- Rear brake disc for a heavy cruiser, used in rain and salt and in full view through the pulley.
- Hub: turns on a 59.95 mm nose and is held flat by five M10 screws on an 82.55 mm circle, with heads 17.5 mm across.
- Pads: sweep from 105 to 143 mm radius on both faces.
- Caliper: its slot is 9 mm wide and reaches to 145 mm radius.
- Two bolts with 16 mm hexagons sit behind the disc at 92 mm radius. A socket must reach them, one at a time, with the disc in place.
- At 70 bar each pad presses with 9.9 kN, and the brake makes about 970 N m.
- 60 a year.

The pads fix the ring: 286 mm across, with its inner edge at 104 mm radius, so the linings never run over a window. Inside it three windows leave three spokes, about 55 mm wide at the narrowest. The windows reach from 56 to 104 mm radius and let the socket through to the bolts behind. The solid middle carries the five screws.

I choose 420 stainless, hardened to about 40 HRC, because it resists both wear and salt. Blanks are laser-cut from 6 mm plate, hardened, then ground on both faces to 5.5 mm, which takes out the warp from hardening. That leaves 1.75 mm a side in the caliper's slot.

Eighteen slots, 28 x 6 mm, wipe the pads. They are as wide as the plate is thick, so the laser cuts them cleanly. They lean 36 degrees, alternately each way, and stay within the ring. Each spoke also has two 10 mm holes.

CAD program (CadQuery, mm):

```python
"""Brake disc."""

from math import cos, radians, sin, sqrt
import cadquery as cq

CLEAR = {4: 4.5, 5: 5.5, 6: 6.6, 8: 9, 10: 10.5, 12: 13}
BOLTS = 5
BOLT_R = 82.55 / 2
CARRIER_NOSE_D = 60
DISC_R = 143
DISC_T = 5.5
DISC_WINDOW, DISC_HOLES, DISC_HOLE_D = (56, 104, 170, 8), (76, 96), 10
SLOTS, SLOT_R, SLOT_L, SLOT_W, SLOT_SKEW = 18, 123, 28, 6, 36


def polar(r, angle):
    return r * cos(radians(angle)), r * sin(radians(angle))


def circle_of(r, count, start=0):
    return [polar(r, start + 360 * k / count) for k in range(count)]


def windows(r_in, r_out, sweep, corner):
    """Three openings that leave three waisted spokes, one of them upright."""
    centre = r_in + sweep
    x = (r_out**2 + centre**2 - sweep**2) / (2 * centre)
    y = sqrt(r_out**2 - x**2)
    one = (
        cq.Workplane("XY", origin=(0, 0, -DISC_T / 2))
        .moveTo(x, -y)
        .threePointArc((r_in, 0), (x, y))
        .threePointArc((r_out, 0), (x, -y))
        .close()
        .extrude(DISC_T)
        .edges("|Z")
        .fillet(corner)
    )
    return [one.rotate((0, 0, 0), (0, 0, 1), angle) for angle in (30, 150, 270)]


disc = (
    cq.Workplane("XY", origin=(0, 0, -DISC_T / 2))
    .circle(DISC_R)
    .circle(CARRIER_NOSE_D / 2 + 0.2)
    .extrude(DISC_T)
)
for window in windows(*DISC_WINDOW):
    disc = disc.cut(window)

disc = disc.faces(">Z").workplane(origin=(0, 0, 0))
for start, skew in ((0, -SLOT_SKEW), (360 / SLOTS, SLOT_SKEW)):
    disc = (
        disc.polarArray(SLOT_R, start + 2, 360, SLOTS // 2)
        .slot2D(SLOT_L, SLOT_W, skew)
        .cutThruAll()
    )

result = (
    disc.pushPoints([p for r in DISC_HOLES for p in circle_of(r, 3, 90)])
    .hole(DISC_HOLE_D)
    .pushPoints(circle_of(BOLT_R, BOLTS, 180))
    .hole(CLEAR[10])
)
```
